This flat plate closes the top of a drone's hub, 42 mm above a second plate, and helps carry eight arms that each lift 37 N at 800 mm from the centre; 100 a year, outdoors. From that centre, arm blocks at 22.5° and every 45° on take countersunk M3 screws at 223.5 mm, ±12, and at 266 mm, +7, while a 5.97 mm hinge pin passes at 266 mm, −7; spacers at 0°, 45° and so on take such screws at 158 mm, ±40, and leg blocks at 0° and 180° at 131.9 and 157.9 mm, ±15. M3 posts stand at 131 mm on the arm lines and at (±118, ±20), a mast at (−146, 23) and a 12 mm button at (86.5, −56.5), covers hang by 2.2 mm screws at 200 mm, ±11.5 on the arm lines and at (±24.5, 77), and keys and leads must reach the electronics below. At 270°, the nose, a camera hangs from a shelf whose top is level with this plate's underside, from 165 to 193 mm out and ±37 mm wide; the plate must guard its front and leave its screws open from above. The camera's interface, 44 x 12 mm, is glued on top at (0, −131).

Eight arms push on one flat piece as they lift, so I cut it by laser from 2.28 mm 6061 sheet and let the gap between the plates give the stiffness. At the block screws an arm's moment is 37 N x 0.577 m = 21 N m. Over 42 mm that is about 510 N of compression in the plate, and the net section of the 34 mm lobe sees about 9 MPa from it. Nothing stiff joins the plates over the 62 mm from these screws in to the spacers, so each plate also bends under half the lift: 18.5 N x 31 mm = 0.57 N m, which adds up to 29 MPa at the countersinks. The 38 MPa in all is far below the 275 MPa at which 6061-T6 yields, and the lobe would buckle only at about 6 kN.

The lobes run out to 275 mm and join the middle in 22 mm fillets, which spread that force. Windows between them save mass and let keys and leads through. Their upper rims have a 0.7 mm chamfer where hands and leads pass, and the outline is broken 0.3 mm on both faces.

Under countersunk heads the holes are 3.6 mm, which leaves a land of 0.7 mm. The hinge pins pass through 6.3 mm holes, and an arm can be taken off with the hub closed. The plate is anodised for outdoor use.

CAD program (build123d, mm):

```python
"""Upper plate."""

import math
from build123d import *

ARMS = 8
ARM_PITCH = 360 / ARMS
ARM_ANGLES = [ARM_PITCH * (k + 0.5) for k in range(ARMS)]
BAY_ANGLES = [ARM_PITCH * k for k in range(ARMS)]
NOSE_ANGLE = 270
CLEAR = {2.2: 2.5, 3: 3.4, 4: 4.5}
SINK_D = 6.72  # head of ISO 10642 M3
SUNK_CLEAR = 3.6  # under that head in the hub plates, where it leaves a land
PLATE_T = 2.28
LOWER_Z = 583
BAY_R = 165  # to the edge between two lobes
BAY_FILLET = 22
LOBE_R = 275
LOBE_W = 34
LOBE_CORNER = 2
WINDOW_R = 4  # corners of the windows, but not of the edge windows
WINDOW_EDGE = 0.7  # chamfer on the upper rims of the windows
PLATE_EDGE = 0.3  # outline and other window edges of the two hub plates are broken so far, on both faces
CENTRE_HOLE = 36
SPACER_AT = (158, 40)  # in a bay: outward, to each side
COVER_SCREW_AT = (200, 11.5)  # on a lobe: outward, to each side
INNER_WINDOW = [(31, -6), (72, -23), (72, 23), (31, 6)]  # a key reaches the screws under the flight controller's edge through it, with the controller pushed 3 mm aside on its soft mounts
MIDDLE_WINDOW = [(82, -27), (111, -39), (125, -20), (125, 20), (111, 39), (82, 27)]
HANDLE_WINDOW = [(82, -27), (110, -39), (110, 39), (82, 27)]
BUTTON_WINDOW = [*MIDDLE_WINDOW[:3], (125, 9), (82, 9)]
HORN = [(138, 19), (125, 33), (142, 33), (150, 22)]  # each end of an edge window turns inward
HORN_R = 2
HORN_END = 14  # over the leg at +X and at the nose only the horns are open
NOSE_BRIDGE = [(194, 33), (217, 76), (227, 79), (200, 36)]  # half of the band that guards the camera's shelf
LEG_BAYS = (0, 180)
DECK_POST_R = 131
UPRIGHT_X = 118
UPRIGHT_SCREW = 20
BLOCK_SCREWS = [(-51.5, -12), (-51.5, 12)]
CHEEK_SCREW = (-9, 7)
PIVOT = (-9, -7)
PIVOT_CLEAR = 6.3  # in the upper plate, through which the pin goes in and out
PIVOT_MOUTH = PIVOT_CLEAR + 2 * PLATE_EDGE
LEG_LEAN = 14.5
SKID_X = 290
CAP = (27, 32, 36, 4)  # rubber cap on the leg's skid, which stands on its ridge: diameters of body and ridge, length, end wall
SKID_Z = CAP[1] / 2
LEG_RUN = (LOWER_Z - SKID_Z) / math.cos(math.radians(LEG_LEAN))
LEG_X = SKID_X - LEG_RUN * math.sin(math.radians(LEG_LEAN))
LEG_BLOCK_WEB = (15, 6)  # y, thickness
LEG_BLOCK_SCREWS = [(x, side * LEG_BLOCK_WEB[0]) for x in (-11.5, 14.5) for side in (-1, 1)]
MAST_AT = (-146, 23)
BUTTON_AT = (86.5, -56.5)  # the 12 mm button
BUTTON_HOLE = 12.2
HOOD_SCREWS = [(side * 24.5, 77) for side in (-1, 1)]
DOWN = (Align.CENTER, Align.CENTER, Align.MAX)


def turned(angle, x, y):
    """The point (x, y) turned about the origin."""
    c, s = math.cos(math.radians(angle)), math.sin(math.radians(angle))
    return x * c - y * s, x * s + y * c


def fourfold(x, y):
    return [(x, y), (-x, y), (-x, -y), (x, -y)]


def mirrored(points):
    """The other half of an outline that is symmetric about X."""
    return [(x, -y) for x, y in reversed(points)]


def on_lobes(points):
    return [turned(a, x, y) for a in ARM_ANGLES for x, y in points]


SPACERS = [turned(a, SPACER_AT[0], side * SPACER_AT[1]) for a in BAY_ANGLES for side in (-1, 1)]
BLOCK_HOLES = on_lobes([(LOBE_R + x, y) for x, y in BLOCK_SCREWS])
CHEEK_HOLES = on_lobes([(LOBE_R + CHEEK_SCREW[0], CHEEK_SCREW[1])])
PIVOT_HOLES = on_lobes([(LOBE_R + PIVOT[0], PIVOT[1])])
SUNK_HOLES = BLOCK_HOLES + SPACERS + CHEEK_HOLES
COVER_HOLES = on_lobes([(COVER_SCREW_AT[0], side * COVER_SCREW_AT[1]) for side in (-1, 1)])
DECK_POSTS = on_lobes([(DECK_POST_R, 0)])
HANDLE_POSTS = fourfold(UPRIGHT_X, UPRIGHT_SCREW)
WEB_HOLES = [turned(a, LEG_X + x, y) for a in LEG_BAYS for x, y in LEG_BLOCK_SCREWS]


def rounded_polygon(points, radius):
    with BuildSketch() as shape:
        with BuildLine():
            Polyline(*points, close=True)
        make_face()
        fillet(shape.vertices(), radius)
    face = shape.sketch.face()
    return face if face.normal_at().Z > 0 else -face


def window_rims(plate):
    return [edge for rim in plate.faces().sort_by(Axis.Z)[-1].inner_wires() for edge in rim.edges()]


def broken_edges(plate):
    """All edges of its underside, and the outline of its upper face."""
    faces = plate.faces().sort_by(Axis.Z)
    return faces[0].edges() + faces[-1].outer_wire().edges()


def drill(places, d, depth):
    """Holes that go down from each place."""
    with Locations(*places):
        Cylinder(d / 2, depth, align=DOWN, mode=Mode.SUBTRACT)


def sink(places, d, mouth):
    """A 90 degree countersink or lead-in on a hole of diameter d."""
    with Locations(*places):
        Cone(d / 2 - 0.1, mouth / 2, (mouth - d) / 2 + 0.1, align=DOWN, mode=Mode.SUBTRACT)


def above(z, points):
    return [Pos(x, y, z) for x, y in points]


def hub_outline():
    with BuildSketch() as outline:
        RegularPolygon(BAY_R, ARMS, major_radius=False, rotation=ARM_PITCH / 2)
        with PolarLocations(LOBE_R / 2, ARMS, ARM_ANGLES[0]):
            Rectangle(LOBE_R, LOBE_W)
        fillet(outline.vertices().filter_by(lambda v: math.hypot(v.X, v.Y) < LOBE_R), BAY_FILLET)
        fillet(outline.vertices().filter_by(lambda v: math.hypot(v.X, v.Y) > LOBE_R), LOBE_CORNER)
        Circle(CENTRE_HOLE / 2, mode=Mode.SUBTRACT)
    return outline.sketch


def horn_window(end):
    """One horn of an edge window, closed at that y."""
    return [*HORN, (HORN[-1][0], end), (HORN[0][0], end)]


horns = [horn_window(HORN_END), mirrored(horn_window(HORN_END))]
middle = {0: HANDLE_WINDOW, 180: HANDLE_WINDOW, 315: BUTTON_WINDOW}
edge = {0: horns, 180: [horn_window(0)], NOSE_ANGLE: horns}  # at 180 degrees the lead of the receiver on the mast comes down
with BuildPart() as plate:
    with BuildSketch():
        add(hub_outline())
        add(rounded_polygon(NOSE_BRIDGE + mirrored(NOSE_BRIDGE), HORN_R), rotation=NOSE_ANGLE)
        for a in BAY_ANGLES:
            for window in (INNER_WINDOW, middle.get(a, MIDDLE_WINDOW)):
                add(rounded_polygon(window, WINDOW_R), rotation=a, mode=Mode.SUBTRACT)
            for window in edge.get(a, [HORN + mirrored(HORN)]):
                add(rounded_polygon(window, HORN_R), rotation=a, mode=Mode.SUBTRACT)
    extrude(amount=PLATE_T)
    chamfer(window_rims(plate.part), WINDOW_EDGE)
    chamfer(broken_edges(plate.part), PLATE_EDGE)
    drill(above(PLATE_T, DECK_POSTS + HANDLE_POSTS + [MAST_AT]), CLEAR[3], PLATE_T)
    drill(above(PLATE_T, SUNK_HOLES + WEB_HOLES), SUNK_CLEAR, PLATE_T)
    sink(above(PLATE_T, SUNK_HOLES + WEB_HOLES), SUNK_CLEAR, SINK_D)
    drill(above(PLATE_T, PIVOT_HOLES), PIVOT_CLEAR, PLATE_T)
    sink(above(PLATE_T, PIVOT_HOLES), PIVOT_CLEAR, PIVOT_MOUTH)
    drill(above(PLATE_T, COVER_HOLES + HOOD_SCREWS), CLEAR[2.2], PLATE_T)
    drill(above(PLATE_T, [BUTTON_AT]), BUTTON_HOLE, PLATE_T)

result = plate.part
```
